Two pinions, one on each side, are turned together by this rack as a piston carries it 7 mm up and down. Origin: its lower face, on the piston's axis.
- Piston: plain Ø4.96 stud with a shoulder below, M5 nut above; the thread starts 12.8 up.
- Pinions: module 0.8, 20°, 23 teeth, 4.8 wide, axes 17.6 from the stud on either side. They stand 10.8 above the origin with the piston down and 3.8 with it up.
- A fork with a slot 7.5 wide keeps the rack from turning.
- Both pinions must start in the same phase.
- Up to 226 N on one side if a needle row jams; perhaps 180 N on impact.
- Greased, 3.6 million cycles a year. 1,000 racks a year.

The pinions' pitch radius is 9.2, so the pitch lines lie 17.6 - 9.2 = 8.4 from the stud, and the block is 18.4 across its tooth tips. Contact reaches about 2.2 beyond the pinion's axis at each end of the stroke, from 1.6 to 13.0. A length of 14 covers that.

I mill the block from 7075 bar, cut both rows of teeth from the same end face so that they are in phase, and hard anodise it. At 226 N a tooth sees 226 / (4.8 x 0.8 x 0.48) = 123 MPa, which this alloy carries without the weight of steel.

The thickness of 7.35 slides in the fork with 0.15 of play. The bore is 5.03. A tooth gap lies at mid-length, so the rack fits either way up and can't be assembled wrongly.

CAD program (build123d, mm):

```python
"""Rack."""

import math
from build123d import *

LEAD_IN = 0.3
DRILL_POINT = 140
MODULE, TEETH, PRESSURE_ANGLE, BACKLASH = 0.8, 23, 20, 0.06
PITCH_R = MODULE * TEETH / 2
TOOTH_PITCH = math.pi * MODULE
PIN_X = 17.6
RACK_L, RACK_T, RACK_BORE = 14, 7.35, 5.03
RACK_PITCH_X = PIN_X - PITCH_R
RACK_GAPS = [RACK_L / 2 + k * TOOTH_PITCH for k in range(-3, 4)]
ON_FLOOR = (Align.CENTER, Align.CENTER, Align.MIN)


def both_sides(half):
    return [*half, *[(-x, z) for x, z in reversed(half)]]


def point_length(d, angle=DRILL_POINT):
    return d / 2 / math.tan(math.radians(angle / 2))


def facing(at, normal):
    return Plane(at, z_dir=normal).location


def half_section(points):
    """A sketch of (radius, height) points, to be revolved about Z."""
    with BuildSketch(Plane.XZ) as section:
        with BuildLine():
            Polyline(*points, close=True)
        make_face()
    return section.sketch


def drilled(d, depth, angle=DRILL_POINT, mouth=0):
    """A hole down from z = 0 with its drill point; mouth is its chamfer."""
    rim = [(d / 2 + mouth, 0), (d / 2, -mouth)] if mouth else [(d / 2, 0)]
    with BuildPart() as hole:
        revolve(half_section([(0, 0), *rim, (d / 2, -depth), (0, -depth - point_length(d, angle))]), Axis.Z)
    return hole.part


def rack_gaps(plane, places):
    """Tooth gaps along the plane's x, which is the pitch line; the teeth point along its y."""
    half, lean = TOOTH_PITCH / 4 + BACKLASH / 2, math.tan(math.radians(PRESSURE_ANGLE))
    flank = [(half - 1.25 * MODULE * lean, -1.25 * MODULE), (half + 2 * MODULE * lean, 2 * MODULE)]
    with BuildSketch(plane) as gaps:
        with Locations(*[(place, 0) for place in places]):
            Polygon(*both_sides(flank), align=None)
    return gaps.sketch


with BuildPart() as rack:
    Box(2 * (RACK_PITCH_X + MODULE), RACK_T, RACK_L, align=ON_FLOOR)
    for way in (1, -1):
        pitch_plane = Plane((way * RACK_PITCH_X, 0, 0), x_dir=(0, 0, 1), z_dir=(0, way, 0))
        extrude(rack_gaps(pitch_plane, RACK_GAPS), RACK_T, both=True, mode=Mode.SUBTRACT)
    with Locations(facing((0, 0, 0), (0, 0, -1)), facing((0, 0, RACK_L), (0, 0, 1))):
        add(drilled(RACK_BORE, RACK_L / 2, 180, LEAD_IN), mode=Mode.SUBTRACT)

result = rack.part
```
